- Leads two 3.5 mm motor cables out of the side of a robot's wrist and makes them turn with it: ±125°, up to 560°/s.
- Datum: the wrist's middle, measured outward along the bend axis.
- Wrist: cast aluminium wall from 20.5 to 22.6 mm, with a 22 mm H7 bore on the axis. Two 6 mm notches interrupt the bore. A motor lies 0.5 mm behind the wall.
- Round the tube: a fixed steel sleeve with a 25 mm bore, from 23 to 38.5 mm.
- A bought rubber insert, 6 mm thick and made for a 20 mm bore, grips the cables. It is pushed in from outside, last.
- The cables' plugs, up to 8.6 x 8 mm, are already fitted and must pass through first.
- No room for screws.
- 200 pieces yearly.

The rubber insert fixes the bore at 20 mm, which also lets the plugs through one after the other. The fixed sleeve limits the outside. At 23 mm the tube has a 1.5 mm wall and turns with 1 mm of air all round.

With no room for screws, I press it in. The spigot is 22.04 mm for the 22 mm bore and 2.1 mm long, exactly the wall's thickness, so it ends flush and keeps off the motor. A shoulder stops it against the wall. The seat is short and notched, but the load is only the twist of two thin cables. Tube and wrist are both aluminium, so the press stays about the same when the wrist warms up.

Outside the wall the tube is 11.5 mm long. That holds the 6 mm insert near the mouth and ends 4.4 mm inside the sleeve's outer end. The mouth opens to 21 mm to start the insert. I turn it from 6061 bar and anodise it. Anodising adds about 0.01 mm to the spigot's diameter, so its limits hold for the finished tube: 22.035 to 22.048 mm (s6). In the H7 bore that leaves a press of 0.014 to 0.048 mm.

CAD program (CadQuery, mm):

```python
"""J6 lead tube."""

import cadquery as cq

TIGHT = 0.02
J5_BEARING_WIDTH = 4
WRIST_SIDE = 27
WRIST_POCKET = 41
LEAD_TUBE = (23, 22, 20, 11.5)

LEAD_TUBE_SEAT = WRIST_SIDE - J5_BEARING_WIDTH - 0.4


def turned(profile):
    """A solid of revolution from (diameter, height) corners."""
    return cq.Workplane("XZ").polyline([(d / 2, z) for d, z in profile]).close().revolve(360, (0, 0, 0), (0, 1, 0))


def j6_lead_tube():
    """It turns with the wrist inside the fixed sleeve, and carries the rubber insert that grips the motor's cables.

    z = 0 is the outer face of the wrist's wall, 22.6 from the wrist's middle, and z runs outward.
    """
    (outside, spigot, bore, length), wall = LEAD_TUBE, LEAD_TUBE_SEAT - WRIST_POCKET / 2
    spigot += 2 * TIGHT
    return turned(
        [
            (spigot - 0.4, -wall),
            (spigot, 0.2 - wall),
            (spigot, 0),
            (outside, 0),
            (outside, length - 0.3),
            (outside - 0.6, length),
            (bore + 1, length),
            (bore, length - 0.5),
            (bore, -wall),
        ]
    )


result = j6_lead_tube()
```
